A hand knob raises and lowers a welding torch by means of a stainless M10 screw, pitch 1.5 mm. Please design the nut for it.

The nut sits in an aluminium slider 36 mm high, in a pocket bored 13.98 mm from the slider's underside. The pocket will be made as deep as your part needs, up to 30 mm; above it an 11 mm hole lets the screw through. The nut must neither turn nor work loose in the pocket.

The moving parts and torch weigh about 5 kg and may hang in either direction along the screw. Movement is slow and occasional, with little grease and some grinding dust. We build 300 sets a year with one nut in each.

Stainless on aluminium would gall, so the thread needs its own material. Phosphor bronze runs on stainless with little grease. The nut is a plain turned bush, tapped M10.

Its outside is 14.03 mm, 0.05 mm over the pocket. The press fit holds it against turning and pull-out, so it needs no flange or pin. The wall outside the thread is 2 mm.

It is 18 mm long, which gives 18 / 1.5 = 12 turns. Each turn bears on about 23 mm², so 50 N spreads over 276 mm²: 0.2 MPa. Wear will come from dust rather than load, and the many turns keep the play small as it comes. The pocket then takes half of the slider's height and leaves a solid shoulder above. Chamfers of 0.4 mm at both ends start the press and the screw.

The model, in build123d:

```python
"""Lead nut."""

from build123d import *

lead_in = 0.4
nut_d = 14
nut_l = 18


def outline(corners, plane=Plane.XY):
    """A polygon; a corner's third number is its radius."""
    turning = sum(a[0] * b[1] - a[1] * b[0] for a, b in zip(corners, corners[1:] + corners[:1]))
    with BuildSketch(plane) as sketch:
        Polygon(*[c[:2] for c in corners[:: 1 if turning > 0 else -1]], align=None)
        for u, v, r in (c for c in corners if len(c) == 3):
            fillet(sketch.vertices().sort_by_distance((u, v, 0))[0], r)
    return sketch.sketch


def turn(section):
    """Revolves a half section of (radius, z) about z."""
    revolve(outline(section, Plane.XZ), Axis.Z)


def ring(bore, outside, z0, z1, edge=0.3):
    """The half section of a bush, chamfered inside and out."""
    a, b = bore / 2, outside / 2
    return [(a, z0 + edge), (a + edge, z0), (b - edge, z0), (b, z0 + edge), (b, z1 - edge), (b - edge, z1), (a + edge, z1), (a, z1 - edge)]


with BuildPart() as nut:
    turn(ring(10, nut_d + 0.03, 0, nut_l, lead_in))

result = nut.part
```
